A mobile robot's rear castors are carried by rocking side plates. This part joins one castor to one side plate.

Requirements, measured from the castor's swivel axis:
- The castor's top plate is 58 × 58 mm, with four M5 threads, 5 mm deep, at 22 mm each way from the axis.
- The side plate is upright steel, 8 mm thick, and stands from 35 to 43 mm outboard. Its lower edge runs from 32 mm ahead of the axis to 32 behind, and rests on this part.
- The wheel carries up to 650 N and trails by 24 mm in any direction, so the load can act 24 mm inboard of the axis.
- The castor must be replaceable from above with ordinary tools.
- Dry rooms, wet cleaning now and then.
- 400 a year.

The load hangs on one side of the side plate, so this is a short cantilever. An 8 mm plate of S235, cut by laser to 79 × 64 mm with 4 mm corners, is enough.

It starts 32 mm inboard of the swivel axis, which covers the castor's plate with 3 mm over. Outboard it reaches 47 mm, 4 past the side plate's outer face, so a fillet weld finds a ledge there as well as inside.

The weakest line is the outer pair of screw holes. With the wheel trailing inward, the moment is 650 × (24 + 22) = 29,900 N mm. Even if the full width of both screw heads is counted as missing, that gives 29,900 / (41.6 × 8² / 6) = 67 MPa.

Four countersunk holes take M5 × 12 screws from above, which reach 4 mm into the castor's 5 mm threads. The shelf is powder coated after welding.

The part in build123d (millimetres):

```python
"""Castor shelf."""

from build123d import *

def pattern(x, y):
    return [(x, y), (-x, y), (-x, -y), (x, -y)]


CLEAR = {3: 3.4, 4: 4.5, 5: 5.5, 6: 6.6, 8: 9}
SINK = 2.24  # ISO 10642: head over thread diameter
CASTOR_X = 158
CASTOR_SCREWS = pattern(22, 22)
WHEEL_W = 40
TRACK = 450
WHEEL_IN = (TRACK - WHEEL_W) / 2
CARRIER_T = 8
SHELF_HALF = 32

with BuildPart() as shelf:
    with BuildSketch() as plan:
        with Locations((-SHELF_HALF, 0)):
            Rectangle(SHELF_HALF + WHEEL_IN - CASTOR_X, 2 * SHELF_HALF, align=(Align.MIN, Align.CENTER))
        fillet(plan.vertices(), 4)
    extrude(amount=CARRIER_T)
    with Locations(*[(x, y, CARRIER_T) for x, y in CASTOR_SCREWS]):
        CounterSinkHole(CLEAR[5] / 2, SINK * 5 / 2, counter_sink_angle=90)

result = shelf.part
```
